In a servo motor the front ball bearing locates the shaft, and this part keeps its outer ring from moving rearward under a 500 N push on the shaft. Taking the ring's rear face as datum, the ring is 80 mm outside and its face is solid down to 70 mm; it sits in a 79.98 mm bore that runs on 8 mm behind it to a flat face, where four M5 threads, 11 mm deep, lie on a 96 mm circle. A 48 mm shaft turns through the middle, and the stator winding begins 36.5 mm behind the datum. The ring must be clamped without play whatever the depth tolerances, in a closed space that gets warm. We build 300 motors a year with one in each.

A clamp that bottoms on the flange may leave the ring loose, so this one never bottoms. Its nose is 8.5 mm long in a bore 8 mm deep, which leaves 0.5 mm under the rim and sends the whole screw force into the ring. That gap is larger than the depth tolerances of the two pieces.

The nose is 79.8 mm outside, 0.18 mm smaller than the bore, so it enters freely and still centres the part. The 70 mm hole keeps it on the outer ring and clear of the bearing's seal and the shaft. The rim is 110 mm across and 7 mm thick, with 5.8 mm holes that leave 4.1 mm of metal outside them. At 15.5 mm overall, plus 5 mm of screw head, it stays well short of the winding. It is turned from 6061-T6 tube, nose and clamping face in one chucking so that they are square to each other.

The part in build123d (millimetres):

```python
"""Bearing retainer."""

from math import cos, radians, sin
from build123d import *

FLANGE_T = 22
SCREW_HOLE = 5.8
BREAK = 0.5
FRONT_SPIGOT_L = 13
RELIEF_D = 70
RETAINER_D, RETAINER_T, RETAINER_CIRCLE, RETAINER_PLAY = 110, 7, 96, 0.2  # clamps the front bearing's outer ring
RETAINER_GAP = 0.5  # it stands off the flange, so that its screws bear on the ring
FRONT_BEARING, FRONT_BEARING_AT = (40, 80, 18), 9  # ISO 15 size 6208


def polar(radius, angle):
    return radius * cos(radians(angle)), radius * sin(radians(angle))


RETAINER_SCREWS = [polar(RETAINER_CIRCLE / 2, corner) for corner in range(45, 360, 90)]
LOW = (Align.CENTER, Align.CENTER, Align.MIN)


def rims(part, diameter, *stations):
    """The round edges of that diameter at those heights."""
    return [e for e in part.edges().filter_by(GeomType.CIRCLE)
            if abs(2 * e.radius - diameter) < 1e-4 and any(abs(e.arc_center.Z - z) < 1e-4 for z in stations)]


RETAINER_AT = FRONT_BEARING_AT + FRONT_BEARING[2]
RETAINER_NOSE_D, RETAINER_NOSE_L = FRONT_BEARING[1] - RETAINER_PLAY, FLANGE_T + FRONT_SPIGOT_L + RETAINER_GAP - RETAINER_AT
RETAINER_L = RETAINER_NOSE_L + RETAINER_T

with BuildPart() as retainer:
    Cylinder(RETAINER_NOSE_D / 2, RETAINER_NOSE_L, align=LOW)
    with Locations((0, 0, RETAINER_NOSE_L)):
        Cylinder(RETAINER_D / 2, RETAINER_T, align=LOW)
    Hole(RELIEF_D / 2)
    chamfer(rims(retainer, RETAINER_NOSE_D, 0) + rims(retainer, RETAINER_D, RETAINER_NOSE_L, RETAINER_L) + rims(retainer, RELIEF_D, 0, RETAINER_L), BREAK)
    with Locations(*RETAINER_SCREWS):
        Hole(SCREW_HOLE / 2)

result = retainer.part
```
